- The upright shaft on which a dinosaur figure's 2.1 m tail swings, 52° in 4 s.
- Heights are from a datum on the shaft's axis. Two bearings with 25 mm bores and their own set screws hold it. Their inner rings reach from -81 to -47 mm and from 73 to 107 mm, and their centres are at -61 and 87 mm.
- Between them the tail's steel sleeve sits on the shaft, from -28 to 52 mm, with a bore of 25.02 mm. An 8.1 mm hole goes across the sleeve at 38 mm, and shaft and tail must turn as one.
- The tail's weight and a hand on its tip load each bearing with 3.6 kN, in opposite directions, and the shaft with 390 N downward. The drive acts on the tail itself, not through the shaft.
- It is put in from above once bearings and tail are in place.
- Rain may reach it. 12 a year.

Since it drops through the upper bearing, the sleeve and the lower bearing in turn, the shaft has one diameter from end to end: 24.98 mm, a sliding fit in all three. A shoulder anywhere would stop it.

It bends most at the sleeve's upper end, 35 mm from the bearing's centre: 3,600 × 0.035 = 126 N m, or 82 MPa. C45 takes that with a wide margin and gives the bearings' set screws a firm seat.

At 194 mm it stands 3 mm out of each inner ring, so the set screws grip full metal. An 8.1 mm cross hole, 122 mm from the lower end, lines up with the sleeve's and takes an M8 bolt. It lies 14 mm inside the sleeve, away from the highest bending. No drive torque passes here, so the bolt only carries the tail's weight and keeps the shaft turning with it. The shaft is turned between collet and centre, then zinc-plated.

The part in CadQuery (millimetres):

```python
"""Tail shaft, upright, with its lower end at z = 0, which is 84 mm below the brief's datum."""

import cadquery as cq

SHAFT_PLAY, LEAD_IN = 0.02, 0.8

BEARING_BORE = 25
SHAFT_D = BEARING_BORE
CROSS_BOLT_AT = 38
CROSS_BOLT_HOLE_D = 8.1
TAIL_SHAFT_FROM = -84
TAIL_SHAFT_LENGTH = 194

cross_hole = (
    cq.Workplane("XZ", origin=(0, 0, CROSS_BOLT_AT - TAIL_SHAFT_FROM))
    .circle(CROSS_BOLT_HOLE_D / 2)
    .extrude(SHAFT_D, both=True)
)

shaft = (
    cq.Workplane("XY")
    .circle((SHAFT_D - SHAFT_PLAY) / 2)
    .extrude(TAIL_SHAFT_LENGTH)
    .edges("%CIRCLE")
    .chamfer(LEAD_IN)
    .cut(cross_hole)
)

result = shaft
```
